- Floor of a crawler's right side housing: an oil tank at the rear, an equipment bay in front.
- Datum: x right and y forward from the slew axis, z from the ground.
- Rests on four 50 mm beams at y −1365, −870, −230 and 265, tops at z 505. M10 bolts go down into them at x 268 and sideways into their end caps at x 738, z 480.
- The housing stands on it from x 290 to 730 and y −1400 to 300. The tank, welded on, ends at y −600 and holds oil 0.42 m deep.
- Tank drain: spigot of 36 at x 345, y −660.
- An 8 kg cooler in the bay: four M6 screws, 74 × 368 apart, about x 670, y −380. There is no access from below.
- The bay must shed rain.
- The track runs beneath, up to z 424.
- 60 a year.

One sheet serves as tank floor, bay floor and stiffening edge: 4 mm S235, laser cut and folded.

Oil 0.42 m deep presses with 3.6 kPa. Over the 495 mm between the two rear beams a plain strip of 4 mm sees about 41 MPa, before the tank walls help. In 2.5 mm sheet the same strip would see 106 MPa and sag about 10 mm.

Three edges fold down 50 mm to z 455, which keeps 31 mm above the track. The outer skirt lies against the beams' end caps, so its bolts hold the tray sideways and the inner row holds it down. The tray stands 12 to 13 mm proud of the housing, a ledge for the weld. Its corners are left open, so the folds need no corner welds.

The cooler's screws go into self-clinching nuts in 8.7 mm holes, since nobody can hold a nut below. Four 12 mm holes drain the bay, and a 36.4 mm hole takes the tank's drain.

The model, in build123d:

```python
"""Right tray."""

from build123d import *

SIDES = (-1, 1)  # left, right
SHEET = 4
PLATE = 10
CUT_PLAY = 0.4  # of a boss or round tube in a cut opening
CLEAR = {3: 3.4, 4: 4.5, 5: 5.5, 6: 6.6, 8: 9, 10: 11, 12: 13.5, 16: 17.5, 20: 22}  # clearance holes
CLINCH_HOLE = 8.7
DECK_Z = 505
BEARER = 50
BEARER_X = 728
BEARER_YS = (-1365, -230, 265)
OUTRIGGER_Y = -870
BEARER_Z = DECK_Z - BEARER / 2
HOUSING_IN = 290
HOUSING_OUT = 730
HOUSING_REAR = -1400
HOUSING_FRONT = 300
TRAY_IN, TRAY_LEDGE, TRAY_R, TRAY_BOLT_X = 250, 13, 5, 268
TRAY_Z = DECK_Z + SHEET
TRAY_CLIP_YS = (-780, -1170)  # for the starter cable
TRAY_DRAINS = [(x, y) for x in (320, 700) for y in (-150, 160)]
PORT_SPIGOT = 36
DRAIN = (345, -660)  # in each tank's floor, between frame and track
VENT_YS = (-488, -380, -272)
COOLER_AT = (670, VENT_YS[1])
COOLER_FEET = (74, 368)
BATTERY_AT = (-460, 20)
BATTERY = (175, 242, 190)
BOX_AT = (-560, -420)
BOX_FEET = (110, 280)


def aim(point, way, x_dir=None):
    """A place at point whose z runs along way."""
    return Plane(origin=point, x_dir=x_dir, z_dir=way).location


def grid_of(wide, long):
    return [(x * wide / 2, y * long / 2) for x in SIDES for y in SIDES]


def outline(*corners):
    """A polygon; a third number rounds that corner."""
    with BuildSketch() as shape:
        Polygon(*[c[:2] for c in corners], align=None)
        for c in corners:
            if len(c) > 2:
                fillet(shape.vertices().sort_by_distance((*c[:2], 0))[0], c[2])
    return shape.sketch


def beside(line, gap):
    """The polyline that runs gap to the left of line."""
    normals = [Vector(a[1] - b[1], b[0] - a[0]).normalized() for a, b in zip(line, line[1:])]
    mitres = [(m + n) / (1 + m.dot(n)) for m, n in zip(normals[:1] + normals, normals + normals[-1:])]
    return [(p[0] + gap * m.X, p[1] + gap * m.Y) for p, m in zip(line, mitres)]


def folded(line, t, r):
    """The section of a folded sheet that lies to the left of line; r is the inside radius."""
    left = [(b[0] - a[0]) * (c[1] - b[1]) > (b[1] - a[1]) * (c[0] - b[0]) for a, b, c in zip(line, line[1:], line[2:])]
    face = lambda points, inner: [points[0], *((*p, r if turn == inner else r + t) for p, turn in zip(points[1:], left)), points[-1]]
    return outline(*face(line, False), *face(beside(line, t), True)[::-1])


def drill(starts, way, diameter, depth):
    with Locations(*[aim(p, way) for p in starts]):
        Cylinder(diameter / 2, depth, align=(Align.CENTER, Align.CENTER, Align.MIN), mode=Mode.SUBTRACT)


X, Y, Z = Vector(1, 0, 0), Vector(0, 1, 0), Vector(0, 0, 1)
BATTERY_CLAMPS = [Pos(*BATTERY_AT, TRAY_Z) * Rot(0, 0, 90 * k) * Pos(BATTERY[k % 2] / 2, 0, 0) for k in range(4)]
CLAMP_SCREWS = [(22, s * 25) for s in SIDES]
BAY_SCREWS = {
    -1: [(BOX_AT[0] + x, BOX_AT[1] + y) for x, y in grid_of(*BOX_FEET)] + [tuple((clamp * Pos(*p)).position)[:2] for clamp in BATTERY_CLAMPS
            for p in CLAMP_SCREWS]
    + [(-TRAY_BOLT_X, y) for y in TRAY_CLIP_YS],
    1: [(COOLER_AT[0] + x, COOLER_AT[1] + y) for x, y in grid_of(*COOLER_FEET)],
}
TRAY_YS = sorted((*BEARER_YS, OUTRIGGER_Y))
side = 1

skirt, low = BEARER_X + PLATE, DECK_Z - BEARER
rear, front = HOUSING_REAR - TRAY_LEDGE + SHEET, HOUSING_FRONT + TRAY_LEDGE - SHEET
line = [(side * TRAY_IN, DECK_Z), (side * skirt, DECK_Z), (side * skirt, low)][::side]
with BuildPart() as tray:
    extrude(Plane.XZ.offset(-rear - TRAY_R) * folded(line, SHEET, TRAY_R), amount=front - rear - 2 * TRAY_R, dir=Y)
    ends = folded([(rear, low), (rear, DECK_Z), (front, DECK_Z), (front, low)], SHEET, TRAY_R)
    extrude(Plane.YZ.offset(side * (HOUSING_IN - 5)) * ends, amount=HOUSING_OUT - HOUSING_IN + 5, dir=side * X)
    drill([(side * TRAY_BOLT_X, y, DECK_Z) for y in TRAY_YS], Z, CLEAR[10], SHEET)
    drill([(side * skirt, y, BEARER_Z) for y in TRAY_YS], side * X, CLEAR[10], SHEET)
    drill([(*p, DECK_Z) for p in BAY_SCREWS[side]], Z, CLINCH_HOLE, SHEET)
    drill([(side * x, y, DECK_Z) for x, y in TRAY_DRAINS], Z, 12, SHEET)
    drill([(side * DRAIN[0], DRAIN[1], DECK_Z)], Z, PORT_SPIGOT + CUT_PLAY, SHEET)

result = tray.part
```
